Broad, square-ended blade for a folding pocket knife, 600 a year. Datum: pivot, blade open toward +x, handle's back toward -y, mm.

- Turns 170 degrees on a 4.97 journal, between two 0.25 washers, in a 2.8 channel; side play 0.01.
- A back spring presses with 50 to 70 N. Open and shut, its inner face lies at y = -6.5 from x = 6.35 to -24, stiffer toward the rear. It may lift 1.5 at the pivot.
- Spring's end face, the open stop: (6.35, -6.5) to (6.5, -11.5), inner corner R1.6.
- Folding must take 0.2 N m; the last 20 degrees must close by themselves.
- Closed, edge and point stay inside the handle: belly rim through (-72, 13.4) and (-95, 21.6), spring's bosses up to (-50, -0.3) and (-84.5, 10.6), its tail rising on to (-95, 13.5).
- Fingers pinch the closed blade's free end.
- Edge: 60 or longer; 100 N at its middle.
- Food, juice, rinsing.

Stainless 420 at 55 HRC takes an edge and stands juice. The blank is laser-cut, drilled and milled, then hardened before grinding, so the thin edge isn't distorted.

Thickness follows from the channel: 2.8 - 2 x 0.25 - 0.01 = 2.29 mm.

The tang is a cam. Two faces 6.5 mm from the pivot meet a round end of 8 mm radius, which lifts the spring by the permitted 1.5 mm. Open, the spring bears 4.2 mm behind the pivot: 60 N x 4.2 mm = 0.25 N m. A shoulder matches the spring's end face and takes the cutting thrust. Its R1.4 corner clears the spring's R1.6.

Closed, a kick lands 21 mm behind the pivot, where the spring is stiffer. The face between kick and cam is hollowed by 0.4 mm, so only its ends bear.

The edge runs 71 mm to a point at x = 95. The blade is about 21 mm wide near its end, leaving some 18 mm outside the closed handle to pinch. Bevels of 4 degrees a side end in a round plunge; the edge itself has 18.

The model, in OpenSCAD:

```openscad
// Blade.

$fn = 96;

spring_t = 2.8;
washer_t = 0.25;
side_play = 0.01;  // as the upper pivot screw sets it on each knife
blade_t = spring_t - 2 * washer_t - side_play;
back_y = -11.5;
pivot_d = 5;
open_angle = -130;
closed_angle = 40;
heel = [24, 6.6];
point = [95, -1];
crest = [83, -20.5];
edge_r = 380;
end_r = 80;
spine_r = 315;
crest_r = 3;
bevel_angle = 4;  // degrees a side
edge_angle = 18;
plunge_r = 3;
plunge_step = 0.02;  // the bevel is ground a little below the plunge
edge_t = 0.4;  // thickness behind the sharpened edge
cam_flat = 6.5;
cam_r = 8;
cam_corner_r = 1.3;
shoulder_x = 6.5;  // the shoulder meets the spring's tip as the open stop
shoulder_lean = 0.15;
shoulder_r = 1.4;
kick_x = -21;  // the closed stop: it lands far back, where the spring is stiff
kick_r = 1.5;
kick_hollow = 0.4;
kick_flank = 80;  // degrees
eps = 0.002;

// The point p, turned about the origin.
function turned(p, angle) =
    [p.x * cos(angle) - p.y * sin(angle), p.x * sin(angle) + p.y * cos(angle)];

function unit(v) = v / norm(v);

// The point at distance r from c, in the direction of p.
function toward(c, p, r) = c + r * unit(p - c);

// Centre of the arc from a to b, which bulges to the left if r > 0, else to the right.
function arc_centre(a, b, r) =
    let (d = b - a, h = sqrt(r * r - d * d / 4))
    (a + b) / 2 + sign(r) * h * unit([d.y, -d.x]);

// Points of the arc about c that continues a path from a to b, without a itself.
function arc(c, a, b) =
    let (
        u = a - c,
        v = b - c,
        sweep = atan2(u.x * v.y - u.y * v.x, u * v),
        n = ceil(max(abs(sweep) * $fn / 360, norm(b - a)))
    )
    [for (i = [1:n]) i == n ? b : c + turned(u, sweep * i / n)];

// Where two circles meet, to the left of the line from c1 to c2.
function meet(c1, r1, c2, r2) =
    let (
        d = norm(c2 - c1),
        u = (c2 - c1) / d,
        along = (r1 * r1 - r2 * r2 + d * d) / (2 * d)
    )
    c1 + along * u + sqrt(r1 * r1 - along * along) * [-u.y, u.x];

// Points of the fillet at corner p between straight lines from a and to b.
function rounded(a, p, b, r) =
    let (
        u = unit(a - p),
        v = unit(b - p),
        half = acos(u * v) / 2,
        first = p + u * r / tan(half),
        last = p + v * r / tan(half)
    )
    concat([first], arc(p + unit(u + v) * r / sin(half), first, last));

edge_w = edge_t / 2 / tan(edge_angle);
bevel_w = edge_w + (blade_t - edge_t) / 2 / tan(bevel_angle);
edge_centre = arc_centre(point, heel, -edge_r);
heel_angle = atan2(heel.y - edge_centre.y, heel.x - edge_centre.x);
cam_corner_x = sqrt(cam_r * cam_r - cam_flat * cam_flat);
kick = turned([kick_x, -cam_flat], open_angle - closed_angle);

// The point on the round toe of the kick, this many degrees from the kick.
function toe_point(angle) =
    turned([kick_x, kick_r - cam_flat] + turned([0, -kick_r], -angle), open_angle - closed_angle);

module blade_outline() {
    start = [shoulder_x, back_y];
    open_corner = [-cam_corner_x, -cam_flat];
    closed_corner = turned([cam_corner_x, -cam_flat], open_angle - closed_angle);
    notch = [shoulder_x - shoulder_lean, -cam_flat];
    toe = toe_point(kick_flank);
    toe_centre = turned([kick_x, kick_r - cam_flat], open_angle - closed_angle);
    flank_angle = open_angle - closed_angle + 180 - kick_flank;
    flank = [toe.x + (heel.y - toe.y) / tan(flank_angle), heel.y];

    // Fillet between the spine and the end
    spine_centre = arc_centre(start, crest, spine_r);
    end_centre = arc_centre(crest, point, end_r);
    crest_centre = meet(spine_centre, spine_r + crest_r, end_centre, end_r + crest_r);
    spine_end = toward(spine_centre, crest_centre, spine_r);
    end_start = toward(end_centre, crest_centre, end_r);

    // Fillets at both ends of the cam
    cam_centre = [0, 0];
    hollow_w = norm(closed_corner - kick);
    hollow_r = (hollow_w * hollow_w / 4 + kick_hollow * kick_hollow) / (2 * kick_hollow);
    hollow_centre = arc_centre(kick, closed_corner, hollow_r);
    closed_centre = meet(cam_centre, cam_r - cam_corner_r, hollow_centre, hollow_r + cam_corner_r);
    hollow_end = toward(hollow_centre, closed_centre, hollow_r);
    cam_start = toward(cam_centre, closed_centre, cam_r);
    open_centre = [
        -sqrt(pow(cam_r - cam_corner_r, 2) - pow(cam_flat - cam_corner_r, 2)),
        cam_corner_r - cam_flat
    ];
    cam_end = toward(cam_centre, open_centre, cam_r);
    flat_start = [open_centre.x, -cam_flat];

    polygon(concat(
        [start],
        arc(spine_centre, start, spine_end),
        arc(crest_centre, spine_end, end_start),
        arc(end_centre, end_start, point),
        arc(edge_centre, point, heel),
        rounded(heel, flank, toe, shoulder_r),
        [toe],
        arc(toe_centre, toe, kick),
        arc(hollow_centre, kick, hollow_end),
        arc(closed_centre, hollow_end, cam_start),
        arc(cam_centre, cam_start, cam_end),
        arc(open_centre, cam_end, flat_start),
        rounded(open_corner, notch, start, shoulder_r)
    ));
}

// Main bevel and sharpened edge on both sides, from the heel out past the point
module bevels() {
    upper = [
        [edge_w, edge_t / 2],
        [bevel_w + eps / tan(bevel_angle), blade_t / 2 + eps],
        [bevel_w + eps / tan(bevel_angle), blade_t],
        [-1, blade_t]
    ];
    lower = [for (i = [len(upper) - 1:-1:0]) [upper[i].x, -upper[i].y]];
    translate(edge_centre)
        rotate(heel_angle - 15)
            rotate_extrude(angle = 15, $fn = 1440)
                polygon([for (p = concat([[eps, 0]], upper, lower)) [edge_r - p.x, p.y]]);
}

// The upper (1) or lower (-1) plunge, which follows the bevel
module plunge(side) {
    translate(heel)
        rotate(heel_angle + 180)
            translate([bevel_w, 0, side * (blade_t / 2 + plunge_r + plunge_step)])
                rotate([0, 90 - side * bevel_angle, 0])
                    cylinder(h = 4 * bevel_w, r = plunge_r, center = true);
}

module blade() {
    difference() {
        linear_extrude(height = blade_t, center = true)
            difference() {
                blade_outline();
                circle(d = pivot_d);
            }

        bevels();

        // The bevels run out toward the tang in a round plunge
        for (side = [1, -1])
            plunge(side);
    }
}

blade();
```
